In a robot's elbow, a toothed belt runs right beside a bundle of motor leads. A guard must keep the leads off the belt.

Datum: the plane of three spacer ends, positive toward the leads.
- Large pulley: Ø91, face at −2. Three Ø7 screw heads turn with it on a Ø60 circle and reach −1. Small pulley: flanges Ø67.5, face at −1.2. Their axes are 126.7 apart, and the belt stands 1.7 over the teeth.
- The spacers take M4 screws. They stand 49 from the small pulley's axis: one toward the large pulley, one square to that line on each side.
- A Ø48 cable tube turns on the large pulley's axis and ends at +1.
- A Ø8.5 screw head turns on the small pulley's axis and ends at +2. That axis shifts by ±1 when the belt is tensioned.
- The leads lie in the 36 mm in front of the datum, and pass more than 80 from the small pulley's axis.
- The housing leaves a radius of 94 round the large axis and 59 round the small one.
- 60 a year.

The guard has to be thin, since the pulleys and the large one's three screw heads turn 1 to 2 behind it and the leads need the room in front. A flat sheet of 1.5 stainless steel does this without paint that leads could rub off. Laser cutting gives the outline and all holes in one step. It leaves their edges sharp, though, and the rim of the Ø52 hole stands 0.5 in front of the tube's end, where the leads bend in and could chafe through. So all edges are deburred after cutting, and the outline and this hole are rounded by 0.5 on the leads' side.

The outline joins two shapes. One is a band with a radius of 54 round the large pulley, where the belt reaches 47.3, tapering to 30 at the small one. The other runs round the three screws with a radius of 7 and round the small pulley with 35, which covers its flange of 33.8. Together they cover the belt but for a sliver under 1 mm wide on each side.

The tube passes through a Ø52 hole with 2 to spare all round. A Ø18 hole clears the turning screw head by more than 3, also when the belt is tensioned. The head stands 0.5 in front of the sheet, but the leads pass more than 80 from its axis. Three 4.5 holes take the screws.

The part in build123d (millimetres):

```python
"""Roll guard. The brief's datum is the plane x = 146, and the leads lie toward -X; the large pulley's axis is at y = 0, z = 210."""

import math
from functools import cache
from build123d import *

METRIC = {3: (0.5, 3.4, 5.5, 2.5), 4: (0.7, 4.5, 7, 3), 5: (0.8, 5.5, 8.5, 4), 6: (1, 6.6, 10, 5), 8: (1.25, 9, 13, 6),
          10: (1.5, 11, 16, 8), 12: (1.75, 13.5, 18, 10), 16: (2, 18, 24, 14)}
CUT = Mode.SUBTRACT
WAY = {"X": (1, 0, 0), "Y": (0, 1, 0), "Z": (0, 0, 1), "-X": (-1, 0, 0), "-Y": (0, -1, 0), "-Z": (0, 0, -1)}


def level(axis, height):
    """The sketch plane across an axis."""
    return {"X": Plane.YZ.offset(height), "Y": Plane.XZ.offset(-height), "Z": Plane.XY.offset(height)}[axis]


def polar(radius, angle, centre=(0, 0)):
    return centre[0] + radius * math.cos(math.radians(angle)), centre[1] + radius * math.sin(math.radians(angle))


def circle_of(d, count, start=0, centre=(0, 0)):
    """The places on a bolt circle."""
    return [polar(d / 2, start + 360 * k / count, centre) for k in range(count)]


def spots(at):
    return at if isinstance(at, list) else [at]


def discs(d, at=(0, 0)):
    with BuildSketch() as shape:
        with Locations(*spots(at)):
            Circle(d / 2)
    return shape.sketch


def pad(axis, sketch, start, end, mode=Mode.ADD):
    """Extrudes a sketch along an axis."""
    extrude(level(axis, start) * sketch, end - start, dir=WAY[axis], mode=mode)


def rod(axis, d, start, end, at=(0, 0), mode=Mode.ADD):
    pad(axis, discs(d, at), start, end, mode)


def bore(axis, d, start, end, at=(0, 0)):
    rod(axis, d, start, end, at, CUT)


def clearance(axis, size, face, back, at=(0, 0), sunk=0):
    """Through holes for screws, counterbored from the face if sunk."""
    bore(axis, METRIC[size][1], face, back, at)
    if sunk:
        bore(axis, METRIC[size][2] + 1, face, face + math.copysign(sunk, back - face), at)


def band(circles):
    """The outline of a band round circles (x, y, r) that are listed anticlockwise."""
    normals = []
    for (x0, y0, r0), (x1, y1, r1) in zip(circles, circles[1:] + circles[:1]):
        normals.append(math.degrees(math.atan2(y1 - y0, x1 - x0) - math.acos((r0 - r1) / math.hypot(x1 - x0, y1 - y0))))
    with BuildSketch() as shape:
        with BuildLine():
            for k, (x, y, r) in enumerate(circles):
                first, sweep_angle = normals[k - 1], (normals[k] - normals[k - 1]) % 360
                ThreePointArc(*(polar(r, first + f * sweep_angle, (x, y)) for f in (0, 0.5, 1)))
                after = circles[(k + 1) % len(circles)]
                Line(polar(r, normals[k], (x, y)), polar(after[2], normals[k], after[:2]))
        make_face()
    return shape.sketch


def belt_span(pitch, small, large, length):
    """How far apart a toothed belt holds its two pulleys."""
    straight, step = length - pitch * (small + large) / 2, pitch * (large - small) / math.pi
    return (straight + math.sqrt(straight ** 2 - 2 * step ** 2)) / 4


ELBOW_UP = 210  # height of the large pulley's axis
ROLL = (0, ELBOW_UP)
ROLL_PITCH = 5
ROLL_TEETH = (40, 58)
ROLL_BELT = 500
ROLL_MOTOR_ANGLE = -42
ROLL_SPAN = round(belt_span(ROLL_PITCH, *ROLL_TEETH, ROLL_BELT), 2)
ROLL_MOTOR = polar(ROLL_SPAN, ROLL_MOTOR_ANGLE, ROLL)
ROLL_PLATE = 172
ROLL_PLATE_THICK = 6
ROLL_PLATE_SCREWS = circle_of(98, 4, ROLL_MOTOR_ANGLE, ROLL_MOTOR)
ROLL_GUARD, ROLL_GUARD_THICK = ROLL_PLATE - ROLL_PLATE_THICK - 20, 1.5  # keeps the leads of the wrist from the belt


@cache
def make_roll_guard():
    back = ROLL_GUARD - ROLL_GUARD_THICK
    with BuildPart() as guard:
        pad("X", band([(*ROLL, 54), (*ROLL_MOTOR, 30)]), back, ROLL_GUARD)
        pad("X", band([(*ROLL_PLATE_SCREWS[1], 7), (*ROLL_PLATE_SCREWS[2], 7), (*ROLL_PLATE_SCREWS[3], 7), (*ROLL_MOTOR, 35)]), back, ROLL_GUARD)
        bore("X", CABLE_TUBE_D + 4, back, ROLL_GUARD, ROLL)
        fillet(guard.faces().sort_by(Axis.X)[0].edges(), 0.5)  # the outline and this hole, where the leads could chafe
        bore("X", 18, back, ROLL_GUARD, ROLL_MOTOR)
        clearance("X", 4, back, ROLL_GUARD, ROLL_PLATE_SCREWS[1:])
    return guard.part


CABLE_TUBE_D = 48

result = make_roll_guard()
```
